Under each long side beam of a machine bed, between two legs whose faces are 2116.8 mm apart, a member must carry the edge of a chip hopper and pass the fork truck's lift into the beam. Measured from the middle of that bay, the hopper hangs on three M6 screws from below at -580, -180 and +220 mm, on a line 51 mm in from the beam's outer face, and a 203 mm wide fork pocket is welded underneath at +523 mm in one bay or -767 mm in the other. The machine weighs up to 3,200 kg and rests on four such joints when lifted, the bed is stress-relieved after welding, and 240 are needed a year, all alike if possible.

Lifting puts 3,200 x 9.81 / 4 = 7.9 kN into each joint, straight up into the beam. A rectangular S235 tube, 76.2 x 38.1 mm and laid flat, takes that in its two side walls: over the pocket's 203 mm it is about 3 MPa.

The wall is 6.35 mm because the hopper's M6 threads are cut directly in it; a 3 mm wall would hold only three turns. The tube is sawn to 2116.8 mm, the clear length between the legs, and tapped once the bed is welded.

Welding closes both ends, so a 6.5 mm breather in the underside lets the air out during stress relief. At +800 mm it lies clear of the hopper and of the fork pocket in either bay, so one drawing serves all four places.

The part in CadQuery (millimetres):

```python
"""Sill."""

import cadquery as cq

WALL = 6.35
BREATHER_D = 6.5


def row(count, pitch, middle=0.0):
    return [middle + (k - (count - 1) / 2) * pitch for k in range(count)]


LEG = 203.2
LEG_PITCH = 2320
BAY_L = LEG_PITCH - LEG
TIE_W = 76.2
SILL_H = 38.1
SILL_BREATHER_X = 800
HOPPER_SCREW_XS = row(3, 400, -180)


def tube(width, height, wall, length):
    """Hollow section, half of its length to each side of the plane."""
    bore = (
        cq.Workplane("XY")
        .box(length, width - 2 * wall, height - 2 * wall)
        .edges("|X")
        .fillet(wall)
    )
    return (
        cq.Workplane("XY")
        .box(length, width, height)
        .edges("|X")
        .fillet(2 * wall)
        .cut(bore)
    )


def drilled(points, d, depth):
    """Round holes; one at a thread's major diameter is tapped right through."""
    return (
        cq.Workplane("XY", origin=(0, 0, -SILL_H / 2))
        .pushPoints(points)
        .circle(d / 2)
        .extrude(depth)
    )


def make_sill():
    return (
        tube(TIE_W, SILL_H, WALL, BAY_L)
        .cut(drilled([(SILL_BREATHER_X, 0)], BREATHER_D, WALL))
        .cut(drilled([(x, 0) for x in HOPPER_SCREW_XS], 6, WALL))
    )


result = make_sill()
```
